A spraying drone carries 10 litres of pesticide between its legs, with a 4 kg battery on top of the tank.

Datum: the floor under the aircraft's middle; x right, y to the tail, z up; mm.

- Four 20 mm legs pass (±164, ±55) at z = 286, spreading downward. Beside each, a seat 23 inward of the leg's axis, facing outward and 20° up, takes two M5 inserts 14.5 to either side.
- Battery plate: 172 wide, y from -106 to 141, on M5 inserts at (±78, -99), (0, -99) and (0, 131), z = 279.
- Filler neck: welded into a 94 mm hole at (0, -222, 301), leaning 15° forward.
- Outlet: welded into a 30 mm hole at (0, -30), at the lowest point.
- Inserts: 8 mm across, 13 deep under their flange; 400 N each in a hard landing.
- It must drain fully and never leak at a screw.
- 400 a year.

The tank must be hollow, seamless and proof against farm chemicals. I mould it in HDPE by rotation: one piece, no joint, and a mould that 400 a year can carry. Blow moulding is quicker, but its mould costs more.

The wall is 3 mm. The body's outer edges are rounded 7 mm and the spout's upper ones 5 mm, so the powder flows and covers evenly. The edges of the tray, its grooves and lips, the pockets and the sump are still drawn sharp, as is the seam where the spout meets the body, and there the wall would come out uneven: they must be rounded 3 mm, in the grooves 2 mm, before the mould is cut. The pockets' floors must then grow from 40 to 44 mm wide: the round takes 1.7 mm off each side, and the inserts' 10 mm flanges need a flat that reaches 19.5 mm from the middle. The flanks slope toward a conical sump at z = 106; a film can stay on the flat round it until the tank is tilted. The tank holds 11.5 L in all, and 10 L stands at z = 270, below the battery's tray.

The front grows into a spout that carries the filler ahead of the battery, so one can pour with the pack in place. Pockets in the flanks give the leg clamps their flat seats.

At every insert the wall folds inward and closes round it as a blind boss, so no screw reaches the liquid. Four more such bosses stand on the upper rim, and three grooves run along the tray.

The part in CadQuery (millimetres):

```python
"""Tank."""

import math
import cadquery as cq

SPLAY_X = 20
SPLAY_Y = 8
SKID_X = 259
TEE_Y = 92
FOAM_D = 48
SKID_Z = FOAM_D / 2
LEG_SLOPE = cq.Vector(math.tan(math.radians(SPLAY_X)), math.tan(math.radians(SPLAY_Y)), -1)
SADDLE_H = 22
SADDLE_BOLT = 14.5
TANK_WALL = 3
TANK_ROUND = 7
TANK_TOP = 300
TANK_BOTTOM = 129
TANK_FRONT = ((70, TANK_BOTTOM), (161, 232), (161, 260), (143, TANK_TOP))
TANK_SIDE = ((-152, TANK_TOP), (-152, 172), (-80, TANK_BOTTOM), (40, TANK_BOTTOM), (153, 190), (153, 268), (140, TANK_TOP))
TANK_CORNER = ((186, TANK_BOTTOM - 10), (186, TANK_TOP + 10))
TRAY_Z, LIP_Z, TRAY_DRAFT, SADDLE_Z = 279, 287, 23, 286
TRAY_PLAN, FRONT_LIP_PLAN = ((88, -109), (88, 114)), ((64, -165), (72, -89))
REAR_LIP_PLAN, CHANNEL_PLAN = ((91, 94), (91, 118), (112, 170)), ((22, 94), (22, 136), (36, 170))
GROOVES = ((-44, 12, 79, 5), (0, 8, 87, 3), (44, 12, 79, 5))  # x, half width, half length, depth
POCKET_PLAN, POCKET_DRAFT = ((20, -13), (20, 50)), 30
RIM_INSERTS = [(sx * 118, sy * 25) for sx in (-1, 1) for sy in (-1, 1)]
TRAY_INSERTS = [(-78, -99), (78, -99), (0, 131), (0, -99)]
INSERT_D = 8
INSERT_L = 14
INSERT_FLANGE = 1
FILLER_Y, FILLER_Z, FILLER_TILT, FILLER_HOLE = -222, 301, 15, 94
NECK_R, NECK_TOP, NECK_ROUND, NECK_FLARE, NECK_FLANK, NECK_ROOT = 60, 294, 5, 5, 68, (81, 90)
NECK_BOSS_R, BOSS_Z, BOSS_SLOPE = 55, 320, 27
NECK_CHIN = ((-290, 272), (-146, 176))
SUMP_Y, SUMP_D, SUMP_END_D, SUMP_Z, OUTLET_HOLE = -30, 84, 50, 106, 30


def outline(corners, inset=0, both_sides=False):
    """The corners (counterclockwise), drawn in by inset; both_sides mirrors them about the upright axis."""
    corners = [*corners, *[(-a, b) for a, b in corners[::-1]]] if both_sides else list(corners)
    corners = [cq.Vector(a, b, 0) for a, b in corners]
    drawn = []
    for before, at, after in zip(corners[-1:] + corners[:-1], corners, corners[1:] + corners[:1]):
        u, v = (at - before).normalized(), (after - at).normalized()
        k = inset / (1 + u.dot(v))
        drawn.append(cq.Vector(at.x - k * (u.y + v.y), at.y + k * (u.x + v.x), 0))
    return drawn


def upright(angle):
    """The upright plane through the centre whose x points along that bearing."""
    c, s = math.cos(math.radians(angle)), math.sin(math.radians(angle))
    return cq.Plane((0, 0, 0), (c, s, 0), (s, -c, 0))


def faceted(*views):
    """What outlines (bearing, corners) have in common, each drawn right through."""
    slabs = [
        cq.Workplane(upright(angle)).workplane(offset=-400).polyline(corners).close().extrude(800)
        for angle, corners in views
    ]
    body = slabs[0]
    for slab in slabs[1:]:
        body = body.intersect(slab)
    return body


def polar(r, angle):
    """A place in plan, r out along the bearing."""
    return (r * math.cos(math.radians(angle)), r * math.sin(math.radians(angle)))


def leg_point(sx, sy, z):
    """Where a leg's axis passes that height."""
    return cq.Vector(sx * (SKID_X - (z - SKID_Z) * LEG_SLOPE.x), sy * (TEE_Y - (z - SKID_Z) * LEG_SLOPE.y), z)


def leg_up(sx, sy):
    return cq.Vector(-sx * LEG_SLOPE.x, -sy * LEG_SLOPE.y, 1).normalized()


def saddle_plane(sx, sy):
    """At a tank clamp: z up the leg, y out from the tank."""
    out = cq.Vector(sx * math.cos(math.radians(SPLAY_X)), 0, math.sin(math.radians(SPLAY_X)))
    return cq.Plane(leg_point(sx, sy, SADDLE_Z), out.cross(leg_up(sx, sy)), leg_up(sx, sy))


def pocket_plane(sx, sy, x=0):
    """On the floor of a clamp's pocket, x along from its middle: z out from the tank, y up the leg."""
    at = saddle_plane(sx, sy)
    return cq.Plane(at.toWorldCoords((x, -SADDLE_H - INSERT_FLANGE, 0)), at.xDir * -1, at.yDir)


LEGS = ((1, -1), (1, 1), (-1, 1), (-1, -1))
FILLER = cq.Plane((0, FILLER_Y, FILLER_Z), (1, 0, 0), (0, -math.sin(math.radians(FILLER_TILT)), math.cos(math.radians(FILLER_TILT))))
SIDE_INSERTS = [pocket_plane(*leg, x) for leg in LEGS for x in (-SADDLE_BOLT, SADDLE_BOLT)]
TOP_INSERTS = [cq.Plane((x, y, TANK_TOP), (1, 0, 0)) for x, y in RIM_INSERTS] + [cq.Plane((x, y, TRAY_Z), (1, 0, 0)) for x, y in TRAY_INSERTS]


def hollow(plane, corners, inset, draft=TRAY_DRAFT, r=5):
    """A drafted hollow with its floor on the plane, grown by inset."""
    grow = inset * math.tan(math.radians(45 - draft / 2))
    floor = (
        cq.Sketch()
        .face(cq.Wire.makePolygon(outline(corners, -grow, True), close=True))
        .vertices("<Y or >Y")
        .fillet(r + grow)
    )
    return cq.Workplane(plane).workplane(offset=-inset).placeSketch(floor).extrude(30, taper=-draft)


def neck_plan(inset):
    flank = polar(NECK_R, -NECK_FLARE)
    corners = outline([flank, (flank[0] + NECK_FLANK * math.tan(math.radians(NECK_FLARE)), flank[1] + NECK_FLANK), NECK_ROOT], inset, True)
    x, y = polar(NECK_R - inset, -NECK_FLARE)  # where the flank leaves the round front
    edge = (
        cq.Workplane(origin=(0, FILLER_Y, 0))
        .moveTo(x, y)
        .lineTo(corners[1].x, corners[1].y)
        .lineTo(corners[2].x, corners[2].y)
        .lineTo(corners[3].x, corners[3].y)
        .lineTo(corners[4].x, corners[4].y)
        .lineTo(-x, y)
        .threePointArc((0, inset - NECK_R), (x, y))
        .close()
    )
    return cq.Sketch().face(edge.val()).vertices(">>Y[-2]").fillet(15 + inset)


def tank_neck(inset):
    """The spout: round in front, flaring into the tank, with a conical boss under the filler."""
    (y0, z0), (y1, z1) = NECK_CHIN
    lean = math.tan(math.radians(BOSS_SLOPE))
    crown = NECK_BOSS_R - inset * math.hypot(1, lean)
    plan = neck_plan(inset)
    boss = (
        cq.Workplane(obj=cq.Solid.makeCone(crown + 45 * lean, crown, 45))
        .rotate((0, 0, 0), (0, 0, 1), -90)
        .translate((0, FILLER_Y, BOSS_Z - 45))
        .intersect(cq.Workplane(origin=(0, 0, TANK_BOTTOM)).placeSketch(plan).extrude(BOSS_Z))
    )
    neck = (
        cq.Workplane(origin=(0, 0, TANK_BOTTOM))
        .placeSketch(plan)
        .extrude(NECK_TOP - inset - TANK_BOTTOM)
        .faces(">Z")
        .edges()
        .fillet(NECK_ROUND - inset)
        .union(boss)
    )
    chin = cq.Plane((0, y0, z0), (1, 0, 0), (0, z0 - z1, y1 - y0))
    neck = (
        neck.cut(cq.Workplane(chin).workplane(offset=inset).rect(800, 800).extrude(-400))
        .faces(cq.selectors.ParallelDirSelector(chin.zDir))
        .edges()
        .fillet(TANK_ROUND - inset)
    )
    return (
        neck.cut(cq.Workplane(FILLER).workplane(offset=-inset).rect(800, 800).extrude(400))
        .faces(cq.selectors.ParallelDirSelector(FILLER.zDir))
        .edges()
        .fillet(NECK_ROUND - inset)
    )


def insert_seat(inset):
    """The room of an insert, or with inset the wall that closes over it."""
    seat = cq.Workplane().circle(INSERT_D / 2 + inset).extrude(-(INSERT_L - INSERT_FLANGE + inset))
    if inset:
        seat = seat.faces("<Z").edges().fillet(inset)
    return seat


def tank_body(inset=0):
    """The tank's outside, or with inset the room in it."""
    corner = outline(TANK_CORNER, inset, True)
    tank = faceted((0, outline(TANK_FRONT, inset, True)), (90, outline(TANK_SIDE, inset)), (45, corner), (135, corner))
    tank = tank.edges().fillet(TANK_ROUND - inset)
    for corners, z in ((TRAY_PLAN, TRAY_Z), (REAR_LIP_PLAN, LIP_Z), (CHANNEL_PLAN, TRAY_Z), (FRONT_LIP_PLAN, NECK_TOP)):
        tank = tank.cut(hollow(cq.Plane((0, 0, z), (1, 0, 0)), corners, inset))
    for x, wide, long, deep in GROOVES:
        tank = tank.cut(hollow(cq.Plane((x, 0, TRAY_Z - deep), (1, 0, 0)), ((wide, -long), (wide, long)), inset, 30, 4))
    for leg in LEGS:  # pockets for the leg clamps
        tank = tank.cut(hollow(pocket_plane(*leg), POCKET_PLAN, inset, POCKET_DRAFT, 3))
    tank = tank.union(tank_neck(inset))
    lean = (SUMP_D - SUMP_END_D) / 2 / (TANK_BOTTOM - SUMP_Z)
    end = SUMP_END_D / 2 + inset * (lean - math.hypot(1, lean))
    sump = cq.Solid.makeCone(end, end + lean * (TANK_BOTTOM - SUMP_Z + 2), TANK_BOTTOM - SUMP_Z + 2)
    tank = tank.union(cq.Workplane(obj=sump).translate((0, SUMP_Y, SUMP_Z + inset)))
    seat = insert_seat(inset).val()
    for plane in TOP_INSERTS + SIDE_INSERTS:
        tank = tank.cut(cq.Workplane(obj=seat.moved(plane.location)))
    return tank


def make_tank():
    return (
        tank_body()
        .cut(tank_body(TANK_WALL))
        .cut(cq.Workplane(FILLER).cylinder(2 * TANK_WALL + 2, FILLER_HOLE / 2))
        .cut(cq.Workplane(origin=(0, SUMP_Y, SUMP_Z)).cylinder(2 * TANK_WALL + 2, OUTLET_HOLE / 2))
    )


result = make_tank()
```
